Two 3 mm plastic plates in a small robot car are held apart at four corners, and this part is the spacer.

- The gap between the plates is 28 mm.
- Each plate has a 3.2 mm hole on the spacer's axis. An M3 screw comes through it from outside and reaches 5 mm past the plate.
- A screw tightened to 0.15 N m clamps with about 250 N. Pressure on the plate must stay under 30 MPa.
- The spacer must not spin while the second screw is driven.
- The upper plate carries 10 N in all. It is taken off often, so the fixing must bear repeated use.
- Use is indoors and dry.
- 120,000 are needed a year.

Repeated screwing calls for metal threads, and a part that must not spin wants flats. Hexagon brass bar, 5 mm across flats, gives both. It is sawn to length, then each end is faced, drilled and tapped. Free-cutting brass makes short chips and needs no plating indoors.

The faced length of 28 mm sets the gap. Each end has 7 mm of full M3 thread, so the screw's 5 mm never reaches the bottom. The drill goes 10 mm deep to leave room for the tap's lead. Two short holes are quicker and straighter than one 2.5 mm hole through 28 mm, and 8 mm of solid bar stays between them.

The corners are chamfered at 30° down to a 4.9 mm round face. Around the plate's 3.2 mm hole that leaves 10.8 mm², so the pressure is 250 / 10.8 = 23 MPa, inside the limit.

CAD program (CadQuery, mm):

```python
"""Pillar."""

from math import cos, radians, tan
import cadquery as cq

PILLAR_L, PILLAR_AF, PILLAR_FACE_D = 28, 5, 4.9
PILLAR_THREAD, PILLAR_DRILL = 7, 10  # depth at each end
M3 = 3
M3_CORE = 2.5

corner, flat = PILLAR_AF / 2 / cos(radians(30)), PILLAR_FACE_D / 2
point = M3_CORE / 2 / tan(radians(59))

end = (
    cq.Workplane("XZ")
    .polyline([(0, 0), (M3 / 2, 0), (M3 / 2, PILLAR_THREAD), (M3_CORE / 2, PILLAR_THREAD),
               (M3_CORE / 2, PILLAR_DRILL - point), (0, PILLAR_DRILL)])
    .close()
    .polyline([(flat, 0), (corner + 0.1, 0), (corner + 0.1, (corner + 0.1 - flat) * tan(radians(30)))])
    .close()
    .revolve(360, (0, 0, 0), (0, 1, 0))
)
pillar = (
    cq.Workplane("XY")
    .polygon(6, 2 * corner)
    .extrude(PILLAR_L)
    .cut(end)
    .cut(end.mirror("XY", (0, 0, PILLAR_L / 2)))
)

result = pillar
```
